Three fingers of our powered therapy glove need a closed end, 60,000 pieces a year.

Use the finger's axis and the centre of the cap's seam as datum. The finger is 19 mm thick and runs about 7 mm past the seam's centre. The glove finger behind is 21 mm across outside. Its edge is not square to the axis: it leans 17°, so that it reaches further forward on the back than on the palm side.

Across the front of the tip lie a 3 mm woven tape and, over that, a hard plastic tongue 14 mm wide that ends level with the axis. Both are stitched through the cap at two points, 5.6 mm apart and 4 mm to the back of the axis. The tongue's hard heel, 11 mm wide, lies along the cap's back and runs on to 6 mm behind the seam's centre. The tape carries the actuator's thrust; the cap only keeps it in place. Nothing may press on the nail.

A tongue and a tape that must lie flat call for a flat end rather than a round dome. The cap is a cylinder of 21 mm outside diameter with a flat front, about 13 mm across, and a 3.9 mm radius round its edge. The radius leads the tape round to the finger's sides without a sharp fold.

It is formed from one piece of 1 mm stretch cloth over a pad and trimmed. The cloth is held well clear of the pad, so that it draws in as well as stretches over the deep sides. There is no seam at the tip, where one would press on the nail.

Trimming follows the 17° edge of the glove finger. On the axis the cap is 18.2 mm deep. The lean changes that by 10.5 × tan 17° = 3.2 mm either way, so it is 15 mm deep on the back and 21.4 mm on the palm side. This puts the seam's centre 9.8 mm behind where the brief has it: the finger runs about 16.8 mm past it, and the heel ends 4 mm in front of it. The inside of the front is then 17.2 mm from the seam's centre, which gives the finger its room.

The back is so deep for the nail's sake. With a back only 5.2 mm deep, the seam to the glove finger would cross a nail some 12 mm long. At 15 mm the seam lies behind the nail and just in front of the actuator's next clip, so it must be sewn before that clip is. The glove finger's designer is asked to cut its edge back by the same 9.8 mm, at the same lean.

The cap alone does not keep the nail free: a heel 11 mm wide bears on the nail when the actuator closes the hand. The tongue's designer is asked to widen the heel to 18 mm, to bring it down 4 mm at its sides to follow the round of the finger, and to hollow it over the nail, 13 mm wide and 2 mm deep, or right through where it is thinner. It then bears and is stitched beside the nail, and its stitches go through the cap. Its sides end 0.5 mm above the tape, which must lie flat; 5 mm down, they would lie on it. The cap must not be made before the heel and the glove finger's edge are changed: until then the nail is still pressed. The model below shows neither the heel nor the glove finger.

The part in CadQuery (millimetres):

```python
"""Fingertip cap. The origin is the centre of its seam and Z is square to the seam: the finger's axis leans 17 degrees from Z toward -X, the back."""

import math
import cadquery as cq

CAP_DEPTH = 4.6
CAP_BACK = 15  # the cap's depth on the finger's back: its seam lies behind the nail
SLEEVE_CLOTH = 1
TAPE_T = 0.4

radius = 10.5
mitre = 17


def fingertip(wall):
    """The dome that closes a digit, on its seam at z = 0, less a wall."""
    depth = CAP_DEPTH - TAPE_T - wall
    top = CAP_BACK + radius * math.tan(math.radians(mitre)) - wall
    return (
        cq.Workplane("XY")
        .workplane(offset=-radius)
        .circle(radius - wall)
        .extrude(radius + top)
        .edges(">Z")
        .fillet(depth - 0.3)
        .rotate((0, 0, 0), (0, 1, 0), -mitre)
        .intersect(cq.Workplane("XY").box(60, 60, 40, centered=(True, True, False)))
    )


result = fingertip(0).cut(fingertip(SLEEVE_CLOTH))
```
